- Three clutch shoes hang on pins from a drive plate. This piece joins the pins' free ends, so that the shoes' pulls balance, and it supports the shoes' undersides.
- Pins: 7.92 mm diameter, at 39 mm radius from the clutch axis, 120 degrees apart. Their positions vary slightly, and the piece must go on by hand.
- Each pin pushes outward with up to 890 N, all three at once.
- During assembly a spring cup of 59 mm diameter passes through the middle.
- A bell of 107 mm bore surrounds it.
- Dry and dusty; 100,000 a year.

Three equal outward pulls balance in a closed ring, so a flat ring does the job. It is S355 strip, 1.2 mm thick, pierced and blanked in one stroke, then zinc plated.

The 61 mm bore passes the cup with 1 mm all round. The ring is 85 mm outside, with an ear of 6.5 mm radius around each pin, blended in with 3 mm radii. The ears leave 2.4 mm outside the holes, twice the thickness, which pierces cleanly.

The holes are 8.2 mm, 0.28 mm over the pins, so the plate drops on although the pins vary. The price is that the pins must spring outward across this play before the ring holds them.

The worst section is at a hole. Ring bending there is about 0.19 × 890 N × 36.5 mm = 6.2 N·m, which with the ring's tension gives roughly 240 MPa, under the 355 MPa yield.

The model, in FreeCAD:

```python
"""Side plate. It ties the free ends of the pivot pins once the shoes' pull, from about 500 N each, has sprung them out across its play."""

import FreeCAD as App
import Part
from FreeCAD import Vector

PUNCHED_PLAY = 0.2
PIVOT_R = 39
PIVOT_D = 8
SIDE_D, SIDE_BORE, SIDE_T, EAR_R, EAR_BLEND = 85, 61, 1.2, 6.5, 3  # side plate
SHOES = 3


def pivot_cylinders(radius):
    """One cylinder at each pivot, its seam turned to the plate's centre."""
    cylinder = Part.makeCylinder(radius, SIDE_T, Vector(-PIVOT_R, 0, 0))
    return [
        cylinder.rotated(Vector(0, 0, 0), Vector(0, 0, 1), 180 + i * 360 / SHOES)
        for i in range(SHOES)
    ]


plate = Part.makeCylinder(SIDE_D / 2, SIDE_T).multiFuse(pivot_cylinders(EAR_R)).removeSplitter()
corners = [e for e in plate.Edges if isinstance(e.Curve, Part.Line)]  # where the ears meet the disc
plate = plate.makeFillet(EAR_BLEND, corners)

bore = Part.makeCylinder(SIDE_BORE / 2, SIDE_T)
plate = plate.cut([bore] + pivot_cylinders((PIVOT_D + PUNCHED_PLAY) / 2))

result = plate
Part.show(result)
```
